The front cover of a round floor robot must move back 4 mm when touched. Datum: the robot's centre axis and the floor. The side covers end 30 mm ahead of the centre; their radius falls from 252 low down to 249 at 235 high. Two guide screws, M6, meet the bumper 169 ahead, 148 to each side, 207 high. Four steel stops end 232 ahead (42 aside, 99 high) and 166 ahead (170 aside, 215 high). Behind it look a camera (72 × 30 mm view, 131 high), a line laser (46 × 7, 164 high) and three ultrasonic sensors (7 mm ports, 184 high, at 0 and 43.5 degrees each side). A switch's plunger rests on its inner face in the middle, 247 ahead and 85 high. Its top passes over a deck of 220 radius, 242 high. A band 62 to 104 high and a rubber strip 47 to 58 high, both 2 mm thick, lie flush outside. Nothing may rise above 255. The robot weighs 68 kg and reaches 1.2 m/s. 3,000 a year.

A large curved skin with many openings calls for injection moulding. I use PC-ABS for toughness, 3 mm thick and painted.

It ends 39 mm ahead of the centre, so the seam is 9 mm wide and 5 mm remain after the full travel straight back. The mould opens forward; even at the ends the wall leans 9 degrees to that direction.

At band and strip the wall is thickened to 4 mm, so that their 2.1 mm recesses leave 1.9 mm behind them. The camera looks through a funnel that widens outward. The laser's slit narrows to 46.5 × 7.5 mm at the wall's inner face, which leaves its view of 46 × 7 free. Its cutter therefore ends at 46 × 7 mm; one that ended at 43 × 4 would leave only 44 × 6 mm.

Two bosses take threaded inserts for the guide screws. A common knurled M6 insert needs a hole of 8 mm, and 7 mm would be too tight, so the first 12 mm are 8 mm wide. The bosses measure 14 mm there, which leaves 3 mm of plastic round each insert. Four more bosses end 4 mm ahead of the steel stops, so a harder hit from straight ahead passes to the frame and the seam stays open.

A hit at one corner sets the seam's width. The screws have 0.6 mm of play in their 20 mm guides, so the bumper tips: 4 mm at both stops of that side and none at the far guide screw make 7.5 mm at the low rear corner. That would shut a seam of 6 mm; of the 9 mm, 1.5 mm remain.

The recesses of band and strip end 80 degrees from the front, 4 mm short of the bumper's end; at 81 degrees they would run out into it. I ask the designer of band and strip to shorten both by 1 degree, or 4.4 mm, at each end.

At full speed the robot carries 0.5 × 68 × 1.2² = 49 J. Over 4 mm that would mean 12 kN, so this bumper senses contact but does not absorb such a hit.

CAD program (FreeCAD, mm):

```python
"""Bumper. The robot faces -y; z = 0 lies 3 mm below the floor on which it stands."""

import math
import FreeCAD as App
import Part
from FreeCAD import Vector

Y = Vector(0, 1, 0)
Z = Vector(0, 0, 1)
SIDES = (-1, 1)
WALL = 3  # moulded covers
COVE = WALL / 2  # radius of their inside corners
DRAFT = math.tan(math.radians(1))
SHEET = 4

BASE_Z, BASE_R = 42, 252  # lower edge
RIM_Z, RIM_R = 238, 249  # where the wall turns in
LIP_Z, LIP_R = 252, 221
BUMPER_ANGLE, BUMPER_TRAVEL, SEAM_Y, SEAM_GAP = 84, 4, -30, 9  # it meets its stops on the frame before the seam shuts, even when a hit at one corner tips it
BAND_Z, STRIP_Z, BAND_ANGLE, INLAY = (65, 107), (50, 61), 80, 2.1
EYE_Z, EYE_W, EYE_H, EYE_MOUTH_W, EYE_MOUTH_H = 134, 72, 30, 101, 55
SLIT_Z, SLIT_W, SLIT_H = 167, 46, 7
PORT_Z, PORT_D, PORT_ANGLES = 187, 7, (-43.5, 0, 43.5)
PIN_X, PIN_Z, PIN_BOSS_Y = 148, 210, -169  # the bumper's guide pins
BAND_ROOM = 0.4  # more gap over the band, for the scar of its gate
TAB_Y = -208
LUG_Y = -146
BUMPER_STOPS, BUMPER_STOP_L = [(s * x, y, z) for s in SIDES for x, y, z in ((42, TAB_Y - SHEET, 102), (170, LUG_Y, 218))], 20


def outline(corners, y=0):
    """A closed wire at y through (x, z) or (x, z, corner radius)."""
    points = [Vector(c[0], y, c[1]) for c in corners]
    count = len(points)
    bends = []
    for i, c in enumerate(corners):
        p = points[i]
        r = c[2] if len(c) > 2 else 0
        if not r:
            bends.append((p,))
            continue
        a = (points[i - 1] - p).normalize()
        b = (points[(i + 1) % count] - p).normalize()
        half = a.getAngle(b) / 2
        middle = (a + b).normalize()
        reach = r / math.tan(half)
        bends.append((p + a * reach, p + middle * (r / math.sin(half) - r), p + b * reach))
    edges = []
    for i, bend in enumerate(bends):
        if len(bend) == 3:
            edges.append(Part.Arc(*bend).toShape())
        edges.append(Part.LineSegment(bend[-1], bends[(i + 1) % count][0]).toShape())
    return Part.Wire(edges)


def taper(*sections):
    """A drafted solid through (corners, y) pairs."""
    return Part.makeLoft([outline(*s) for s in sections], True, True)


def brick(x0, x1, y0, y1, z0, z1):
    return Part.makeBox(x1 - x0, y1 - y0, z1 - z0, Vector(x0, y0, z0))


def rod(d, at, way, d_end=None):
    """A cylinder or cone from a point along a vector."""
    if d_end is None:
        return Part.makeCylinder(d / 2, way.Length, Vector(at), way)
    return Part.makeCone(d / 2, d_end / 2, way.Length, Vector(at), way)


def pin(d, at, way):
    """A moulded boss: d at its root, with draft."""
    return rod(d, at, way, d - 2 * DRAFT * way.Length)


def join(body, boss, radius):
    """The body with a boss, filleted where the two meet."""
    joined = body.fuse(boss)
    old = Part.Compound(body.Edges + boss.Edges)
    meeting = []
    for e in joined.Edges:
        middle = e.valueAt((e.FirstParameter + e.LastParameter) / 2)
        if old.distToShape(Part.Vertex(middle))[0] > 0.01:
            meeting.append(e)
    return joined.makeFillet(radius, meeting)


def base_r(z):
    return BASE_R + (RIM_R - BASE_R) * (z - BASE_Z) / (RIM_Z - BASE_Z)


def front_arc(profile, half_angle):
    """A part turn of (radius, height) corners, centred on the front."""
    body = Part.Face(outline(profile)).revolve(Vector(0, 0, 0), Z, 2 * half_angle)
    return body.rotated(Vector(0, 0, 0), Z, -90 - half_angle)


def recess(span):
    low, high = span
    return front_arc([(base_r(low) - INLAY, low), (BASE_R + 2, low), (BASE_R + 2, high), (base_r(high) - INLAY, high)], BAND_ANGLE)


def oval(w, h, z):
    r = h / 2 - 0.5
    return [(-w / 2, z - h / 2, r), (w / 2, z - h / 2, r), (w / 2, z + h / 2, r), (-w / 2, z + h / 2, r)]


def eye_funnel(shrink):
    return taper((oval(EYE_MOUTH_W - 2 * shrink, EYE_MOUTH_H - 2 * shrink, EYE_Z), -BASE_R),
                 (oval(EYE_W + 6 - 2 * shrink, EYE_H + 6 - 2 * shrink, EYE_Z), -BASE_R + 14))


def base_drum(inset=0.0):
    return Part.makeCone(BASE_R - inset, RIM_R - inset, RIM_Z - BASE_Z, Vector(0, 0, BASE_Z))


def port_at(angle, depth):
    r = base_r(PORT_Z) - depth
    a = math.radians(angle)
    return Vector(r * math.sin(a), -r * math.cos(a), PORT_Z)


step = BAND_Z[1] + 2
bumper = front_arc([(BASE_R - WALL - 1, BASE_Z), (BASE_R, BASE_Z, 1.5), (RIM_R, RIM_Z, 4), (LIP_R, LIP_Z), (LIP_R, LIP_Z - WALL - 0.3), (RIM_R - WALL, RIM_Z - 2, 1.5),
                    (base_r(step + 6) - WALL, step + 6), (base_r(step) - WALL - 1, step)], BUMPER_ANGLE)
bumper = bumper.common(brick(-300, 300, -300, SEAM_Y - SEAM_GAP + 3, 0, 300))  # the ends stay 3 mm longer until the fillets are made
bumper = join(bumper, eye_funnel(-4.5).common(base_drum(2)), COVE)
bumper = bumper.cut([recess((BAND_Z[0], BAND_Z[1] + BAND_ROOM)), recess(STRIP_Z)])
bumper = bumper.cut(eye_funnel(0).cut(brick(-60, 60, -BASE_R + 11, 0, 0, RIM_Z)))
bumper = bumper.cut(Part.Face(outline(oval(EYE_W, EYE_H, EYE_Z), -BASE_R)).extrude(Y * 20))
bumper = bumper.cut(taper((oval(SLIT_W + 2, SLIT_H + 2, SLIT_Z), -BASE_R), (oval(SLIT_W, SLIT_H, SLIT_Z), -BASE_R + 8)))  # nowhere narrower than the laser's view
bumper = bumper.cut([rod(PORT_D + 0.4, port_at(a, 0) - Y * 6, Y * 16, PORT_D - 0.4) for a in PORT_ANGLES])
for s in SIDES:
    bumper = join(bumper, rod(14, (s * PIN_X, PIN_BOSS_Y, PIN_Z), Y * -40, 15).common(base_drum(1)), WALL / 4)
    bumper = bumper.cut([rod(8, (s * PIN_X, PIN_BOSS_Y, PIN_Z), Y * -12),
                         pin(7, (s * PIN_X, PIN_BOSS_Y - 12, PIN_Z), Y * -30).common(base_drum(2.6))])  # for an M6 insert
for x, y, z in BUMPER_STOPS:  # bosses that land on the frame's stops
    end = (x, y - BUMPER_STOP_L - BUMPER_TRAVEL, z)
    bumper = join(bumper, rod(9, end, Y * -20, 9.7).common(base_drum(2.6)), WALL / 4)
    bumper = bumper.cut(pin(5, end, Y * -20).common(base_drum(4)))
bumper = bumper.common(brick(-300, 300, -300, SEAM_Y - SEAM_GAP, 0, 300))  # trims the ends to the seam

result = bumper
Part.show(result)
```
